- Purpose: keep a 5.4 kg battery from sliding endways out of its tray in an indoor robot. One is needed at each end, so 6,000 a year.
- Datum: midway between two M5 nuts in the tray's ears. The nuts are 170 mm apart on a level line, and the ears' faces are upright.
- The battery's end face is 140 mm wide and lies 2 mm behind the plane of the ears. A foam pad of 60 × 20 mm, 3 mm thick when free, fills that gap at the middle.
- Keep clear of the battery's handle, which starts 35 mm above the datum.
- Load: 53 N through the pad when the robot lies on its end. Allow four times that for knocks.
- A technician takes one of the two off with a hand tool at each battery change.

A flat bar across two screws does this job, so there is nothing to bend. I laser-cut it from mild steel and zinc plate it.

It is 188 × 30 × 3.42 mm, with two 5.5 mm holes 170 mm apart. The load is 4 × 53 = 212 N, spread over the 60 mm pad. The bending moment in the middle is 106 × (85 − 15) = 7.4 N m. The section modulus is 30 × 3.42² / 6 = 58 mm³, so the stress is 127 N/mm², a little over half the yield of 235.

The 30 mm width backs the whole 20 mm pad and reaches only 15 mm above the screws, well below the handle. The corners have a radius of 4 mm, since hands reach in here. The bar is the same either way up and at both ends.

The model, in build123d:

```python
"""Battery strap. A bar across one end of the battery, drawn lying flat. The origin is midway between its holes, on the face that bears on the ears; x runs along the level line of the nuts, and z points away from the battery."""

from build123d import *

STRAP_Z = 123
STRAP = (188, 30)
HANGER_T = 3.42
LOW = (Align.CENTER, Align.CENTER, Align.MIN)
HIGH = (Align.CENTER, Align.CENTER, Align.MAX)


def rounds(plane, points, d, length, mode=Mode.ADD):
    """Cylinders that stand on a plane, or hang under it if the length is negative."""
    with Locations(*[plane.location * Pos(*p) for p in points]):
        Cylinder(d / 2, abs(length), align=LOW if length > 0 else HIGH, mode=mode)


def holes(plane, points, d, depth):
    rounds(plane, points, d, depth, Mode.SUBTRACT)


def pair(x, v):
    return [(-x, v), (x, v)]


def shifted(points, at):
    return [(x + at[0], y + at[1]) for x, y in points]


STRAP_SCREWS = pair(STRAP[0] / 2 - 9, STRAP_Z)

with BuildPart() as part:
    with BuildSketch():
        RectangleRounded(*STRAP, 4)
    extrude(amount=HANGER_T)
    holes(Plane.XY, shifted(STRAP_SCREWS, (0, -STRAP_Z)), 5.5, HANGER_T)

result = part.part
```
